An inductive switch has to report when a small air slide reaches its end. The slider is aluminium and gives too weak a signal, so it needs a target of its own at each end. That makes 300 a year.

Measure along the travel from the slider's middle, and upward from its underside. The slider is 88 mm long and 28 mm high. Its flat side has M3 threads at 29 and 36.5 mm along, both 17 mm up.

At the end of travel the slider stops 8 mm short of the cylinder's end block. The switch covers the first 13 mm beyond that block's face, between 2 and 10 mm up. Its face is 2.5 mm out from the slider's side, and its nominal range is 2.5 mm on mild steel. The target must not touch the block. The slide runs at 200 mm/s in clean air.

The target must be steel and must not rust in a clean enclosure, so it is 304 stainless, laser-cut flat. Stainless shortens an inductive switch's range, so I keep the gap small: a 1.5 mm plate leaves 1 mm to the switch.

The plate is 26 × 20 mm. It runs from 24 to 50 mm along, which is 6 mm past the slider's end. At the stop it therefore covers 11 of the switch's 13 mm and still clears the end block by 2 mm. In height it spans 2 to 22 mm, the whole width of the switch.

Both 3.4 mm holes sit 17 mm up, above the switch, so the screw heads pass over it. Two screws also keep the plate from turning. It can be flipped over to serve the slider's other end.

The part in CadQuery (millimetres):

```python
"""Switch dog. The end switches answer to its steel; they would not see the aluminium slider.

x runs along the travel from the slider's middle. y runs upward from 18 mm below the slider's underside, so y = 20 is 2 mm up.
"""

import cadquery as cq

DOG_T, DOG_Y, DOG_Z, DOG_SCREWS = 1.5, (24, 50), (20, 40), ((29, 35), (36.5, 35))  # thickness, x range, y range and holes (x, y); the plate passes 1 from the end switches
THREADS = {2: (0.4, 2.4, 4.3), 3: (0.5, 3.4, 6.2), 4: (0.7, 4.5, 7.5), 5: (0.8, 5.5, 9.5), 6: (1.0, 6.6, 11), 8: (1.25, 9, 15)}

result = (
    cq.Workplane("XY")
    .box(DOG_Y[1] - DOG_Y[0], DOG_Z[1] - DOG_Z[0], DOG_T, centered=False)
    .translate((DOG_Y[0], DOG_Z[0], 0))
    .edges("|Z")
    .fillet(1)
    .faces(">Z")
    .workplane(origin=(0, 0, DOG_T))
    .pushPoints(DOG_SCREWS)
    .hole(THREADS[3][1])
)
```
